- Base of a desktop six-legged robot. Six leg servos stand on it, and a flat top plate lies on them, 40 mm up.
- Datum: centre of the face under the servos; x to the rear, y to the right.
- Servo axes: (±100, ±53), facing 45° outward, and (0, ±82), facing square out. Cases are 20 wide and reach 30.5 behind the axis. Two M2 threads underneath, 27.5 behind the axis, 15 apart.
- Top plate's M2.5 screws: (±40, ±52), (±66, ±52), (±95, ±8).
- A battery on its own cover enters from below: 75 x 58, centred at (35, 0). Cover screws M3 at (35 ±24, ±36.5).
- The battery's plug pair, 15.6 wide and 36 long, lies strapped at (-20, 0), its length along y. A hand must draw it out from below, further forward.
- 3.5 mm leads pass out to the servos just under the top plate.
- Load: 16 N upward at a foot, 122 mm from its servo axis.
- 500 a year, dry rooms.

A foot's 16 N at 122 mm becomes a couple between floor and top plate: 16 × 122 / 41.5 = 47 N in the plane of each sheet. Thin sheet carries that well, so the tray is 1.5 mm aluminium 5052-H32, laser-cut, folded and anodised.

- Six separate walls stand between the servos and leave the corners and both middles open for the legs. Two tongues carry the floor out to 72 mm under the middle servos.
- Each wall ends in a 40 mm wide flange, level with the servos' tops, with 4.2 mm holes for clinch nuts. Beside the flange the wall stops 4.5 mm lower, and the 3.5 mm leads pass there.
- The battery opening is 78 x 62, which leaves 1.5 to 2 mm all round.
- A 40 x 62 window further forward lets a hand draw out the plug pair. Two slots beside the pair take its strap.
- Slots 26 x 4 in the walls let air through.

The model, in build123d:

```python
"""Chassis tray. The floor, with six slotted walls between the swing servos.
Heights count from the middle of the servos: z = 0 lies 20 above the brief's datum, the face under them."""

from math import atan2, cos, degrees, dist, radians, sin
from build123d import *

T = BEND_R = 1.5  # every bend has an inside radius of one thickness
CORNER = T + BEND_R
M2_CLEAR = 2.2
CLINCH_HOLE = 4.2
HIP_X, HIP_Y, MID_Y, SPLAY = 100, 53, 82, 45
SERVO_H = 40
SERVO_HOLES, SERVO_HOLE_Y = (27.5, 18), 7.5
TRAY_X, TRAY_Y, END_WALL, SIDE_WALL = 103, 60, 36, (20, 86)
WALL_TOP, FLANGE_W, FLANGE_DEPTH = 15.5, 40, 9.5
VENT, SIDE_VENTS, END_VENTS = (26, 4), (-15.5, 0, 15.5), (-10.5, 10.5)
FLANGE_SCREW_IN, SIDE_SCREWS, END_SCREWS = 8, 13, 8
LOBE_ROOT, LOBE_TIP, LOBE_Y = 18, 11, 72
PLATE_TOP = SERVO_H / 2 + T
FLOOR_WINDOW = (40, 62)
FLOOR_WINDOW_X = -54
BATTERY_X = 35
BAY = (78, 62)
BELLY_SCREWS = (48, 73)
STRAP_T = 1
XT60 = (15.6, 8.2, 18)
PAIR_X, PAIR_STRAP_W = -20, 10  # the pair lies strapped to the floor, behind the window
LEGS = {
    "left front": (-HIP_X, -HIP_Y, 180 + SPLAY), "left middle": (0, -MID_Y, 270), "left rear": (HIP_X, -HIP_Y, 360 - SPLAY),
    "right front": (-HIP_X, HIP_Y, 180 - SPLAY), "right middle": (0, MID_Y, 90), "right rear": (HIP_X, HIP_Y, SPLAY),
}
ONWARD = (Align.CENTER, Align.MIN)


def polar(length, angle, start=(0, 0)):
    return start[0] + length * cos(radians(angle)), start[1] + length * sin(radians(angle))


def grid(width, depth, x=0, y=0):
    return [(x + i * width / 2, y + j * depth / 2) for i in (-1, 1) for j in (-1, 1)]


def mirrored(corners):
    """The corners of a right half, and after them those of the left."""
    return [*corners, *((-x, *rest) for x, *rest in reversed(corners) if x)]


def quartered(corners):
    """The corners of the first quadrant, carried all round."""
    return mirrored([*((x, -y, *r) for x, y, *r in reversed(corners)), *corners])


def outline(corners):
    """A face through corners (x, y), or (x, y, radius) where they are rounded."""
    with BuildSketch() as shape:
        Polygon(*[c[:2] for c in corners], align=None)
        for x, y, *radius in corners:
            if radius:
                fillet(shape.vertices().sort_by_distance((x, y, 0))[0], radius[0])
    return shape.sketch


def bend_frame(face, a, b, angle, t):
    """The place of the edge a-b, and the height of the bend's axis over it."""
    edge = face.location * Pos((a[0] + b[0]) / 2, (a[1] + b[1]) / 2) * Rot(0, 0, degrees(atan2(b[1] - a[1], b[0] - a[0])))
    return edge, 2 * t if angle > 0 else -t


def beyond_bend(face, a, b, angle, t=T):
    """The plane of the flat that follows a bend: x runs from a to b about their middle, y away from the bend."""
    edge, height = bend_frame(face, a, b, angle, t)
    return Plane(edge * Pos(0, 0, height) * Rot(angle, 0, 0) * Pos(0, 0, -height))


def bend(face, a, b, angle, t=T):
    """Edge flange: bends the sheet that lies on face, right of its edge a-b, toward +z by angle. Gives the next flat's plane."""
    edge, height = bend_frame(face, a, b, angle, t)
    with BuildSketch(Plane(edge * Rot(90, 0, 0))) as section:
        Rectangle(dist(a, b), t, align=ONWARD)
    revolve(section.sketch, Axis((edge * Pos(0, 0, height)).position, Plane(edge).x_dir * (1 if angle > 0 else -1)), abs(angle))
    return beyond_bend(face, a, b, angle, t)


def holes(spots, diameter):
    with BuildSketch() as pattern:
        with Locations(*spots):
            Circle(diameter / 2)
    add(pattern.sketch, mode=Mode.SUBTRACT)


def slot(at, size, angle=0):
    with BuildSketch() as shape:
        with Locations(at):
            SlotOverall(*size, rotation=angle)
    add(shape.sketch, mode=Mode.SUBTRACT)


def window(at, size, angle=0, radius=1):
    with BuildSketch() as shape:
        with Locations(at):
            RectangleRounded(*size, radius, rotation=angle)
    add(shape.sketch, mode=Mode.SUBTRACT)


def servo_screws(x, y, heading, rows=SERVO_HOLES[:1]):
    """The screws of a servo whose axis stands at x, y and whose output end points along heading."""
    return [polar(side * SERVO_HOLE_Y, heading + 90, polar(-back, heading, (x, y))) for back in rows for side in (-1, 1)]


SWING_LOW_SCREWS = [spot for leg in LEGS.values() for spot in servo_screws(*leg)]
BELLY_SPOTS = grid(*BELLY_SCREWS, BATTERY_X)

floor, x, y = Plane.XY.offset(-PLATE_TOP), TRAY_X - CORNER, TRAY_Y - CORNER
near, far = SIDE_WALL
start = PLATE_TOP - CORNER
shoulder, height = start + WALL_TOP, start + SERVO_H / 2 - CORNER
walls = [((s * x, s * END_WALL), (s * x, -s * END_WALL), END_VENTS, END_SCREWS) for s in (1, -1)]
walls += [((s * a, s * y), (s * b, s * y), SIDE_VENTS, SIDE_SCREWS) for s in (1, -1) for a, b in ((near, far), (-far, -near))]
with BuildPart() as tray:
    with BuildSketch(floor):
        add(outline(quartered([(x, END_WALL), (far, y), (near, y), (near, y - 2, 0.8), (LOBE_ROOT, y - 2, 0.8), (LOBE_ROOT, TRAY_Y, 2), (LOBE_TIP, LOBE_Y, 2)])))
        window((BATTERY_X, 0), BAY, radius=3)
        window((FLOOR_WINDOW_X, 0), FLOOR_WINDOW, radius=8)
        for side in (-1, 1):
            slot((PAIR_X + side * (XT60[0] / 2 + STRAP_T), 0), (PAIR_STRAP_W + 3, 2 * STRAP_T), 90)
        holes(SWING_LOW_SCREWS, M2_CLEAR)
        holes(BELLY_SPOTS, CLINCH_HOLE)
    extrude(amount=T)
    for a, b, vents, screw in walls:
        wall, half = bend(floor, a, b, 90), dist(a, b) / 2
        with BuildSketch(wall):
            add(outline(mirrored([(half, 0), (half, shoulder, 1.5), (FLANGE_W / 2, shoulder, 0.8), (FLANGE_W / 2, height)])))
            for along in vents:
                slot((along, start), VENT, 90)
        extrude(amount=T)
        with BuildSketch(bend(wall, (-FLANGE_W / 2, height), (FLANGE_W / 2, height), 90)):
            add(outline(mirrored([(FLANGE_W / 2, 0), (FLANGE_W / 2, FLANGE_DEPTH, 2)])))
            holes([(side * screw, FLANGE_SCREW_IN - CORNER) for side in (-1, 1)], CLINCH_HOLE)
        extrude(amount=T)

result = tray.part
```
